A bell crank made of two 6 mm steel cheeks swings 30 degrees on a fixed 12 mm pin, 10,000 times each way, and needs a hub to hold the cheeks parallel and carry its bearings. The cheeks have 20 mm holes and must stand 27 mm apart inside, centred between two supports that are 54 mm apart; each cheek has its own eyes for the incoming and outgoing force. The pin's reaction is 2.6 kN one way and 3.2 kN square to it, the bearings are two wrapped dry bushes of 12 x 14 x 15 mm, and 3,000 hubs a year go into indoor switchgear with some condensation.

Force enters and leaves through the same cheek, so the hub passes on hardly any torque. It only has to keep the cheeks in step, and a press fit does that: the seats are 20.05 mm for holes of 20. No weld can warp the cheeks.

Between the seats a 24 mm collar, 27 mm long, gives each cheek a shoulder to stop against, which sets their distance. The hub is 53.2 mm long overall, so it floats 0.4 mm from each support and keeps the crank centred.

One straight 14 mm bore takes a bush from each end. The bushes lie almost under the cheeks, their middles only 2 mm further out, so the crank does not tilt on its pin. Together the two forces make √(2.6² + 3.2²) = 4.1 kN, or 4,100 / (2 x 12 x 15) = 11 MPa on the bushes.

The hub is turned from C45 bar. About 3 mm of wall remains round each bush, and the outside is zinc plated.

The model, in OpenSCAD:

```openscad
// Crank hub.

$fn = 96;

PRESS = 0.05;
END_PLAY = 0.2;
EDGE = 0.5;
CHEEK_Y = 13.5;
CRANK_HUB_D = 20;
BUSH_D = 14;
BRACKET_Y = 27;
LEAD_IN = 0.8;
eps = 0.01;

half = BRACKET_Y - 2 * END_PLAY;

// A turned piece along z with its outer rims chamfered.
module lead_in(d, z0, z1, size) {
    r = d / 2;
    rotate_extrude()
        polygon([
            [0, z0], [r - size, z0], [r, z0 + size],
            [r, z1 - size], [r - size, z1], [0, z1]
        ]);
}

// A bore along z with a lead-in at each mouth.
module bore(d, z0, z1, size = EDGE) {
    r = d / 2;
    rotate_extrude()
        polygon([
            [0, z0 - eps], [r + size + eps, z0 - eps], [r, z0 + size],
            [r, z1 - size], [r + size + eps, z1 + eps], [0, z1 + eps]
        ]);
}

difference() {
    union() {
        lead_in(CRANK_HUB_D + PRESS, -half, half, LEAD_IN);
        cylinder(d = CRANK_HUB_D + 4, h = 2 * CHEEK_Y, center = true);
    }
    bore(BUSH_D, -half, half);
}
```
